Four of these posts stand on a drawer's tray, around a microplate. They keep a loose frame of 1.5 mm sheet in line while it rests on the plate's seal, whatever the plate's height. A user drops the frame on from above and lifts it off again, up to 50 times a day.

Heights are from the tray's top face.

- **Tray:** 12 mm aluminium, with a 4 mm through hole for each post. From the hole's axis it is 3 mm to the edge of the plate's nest and 4 mm to the tray's side.
- **Frame:** a notch 6.5 mm wide, whose round end is centred on the hole's axis. The frame's underside rests anywhere from 11.45 to 37.1 mm.
- **Housing:** the drawer runs out under an edge at 51 mm.

The frame weighs only 0.5 N. Everything here is wiped with 70% ethanol. Yearly need: 3200.

A 6 mm post leaves the notch 0.25 mm of play all round. It also uses the space there is: it reaches exactly to the nest's edge and stops 1 mm short of the tray's side.

On the tallest plate the frame's upper face is at 38.6 mm, so the post keeps its full diameter up to 43 mm. Above that, a 4 mm cone at 30° to the axis narrows to a 1.4 mm tip. It catches a notch that is up to 2.5 mm off, so the user needn't aim. The whole post is 47 mm high and passes 4 mm under the housing's edge.

Below the shoulder is a pin of 4.03 mm, 8 mm long, pressed into the 4 mm hole. The 0.03 mm of interference holds it without a screw, and the shoulder sets its height on the tray. A 0.4 mm chamfer starts the pin in the hole.

The post is turned from 6 mm bar. Stainless 303 cuts freely and takes the ethanol uncoated.

The part in build123d (millimetres):

```python
"""Guide post. Locates the sealing frame on plates of every height."""

import math
from build123d import *

LEAD_ANGLE = 30
GUIDE_D = 6
GUIDE_H = 47
GUIDE_TIP = 4
PIN_D = 4
PIN_L = 8
PIN_FIT = 0.03
LOW = (Align.CENTER, Align.CENTER, Align.MIN)
HIGH = (Align.CENTER, Align.CENTER, Align.MAX)
TIP_R = GUIDE_D / 2 - GUIDE_TIP * math.tan(math.radians(LEAD_ANGLE))

with BuildPart() as post:
    Cylinder((PIN_D + PIN_FIT) / 2, PIN_L, align=HIGH)
    chamfer(post.edges().sort_by(Axis.Z)[0], 0.4)
    Cylinder(GUIDE_D / 2, GUIDE_H - GUIDE_TIP, align=LOW)
    with Locations((0, 0, GUIDE_H)):
        Cone(GUIDE_D / 2, TIP_R, GUIDE_TIP, align=HIGH)

result = post.part
```
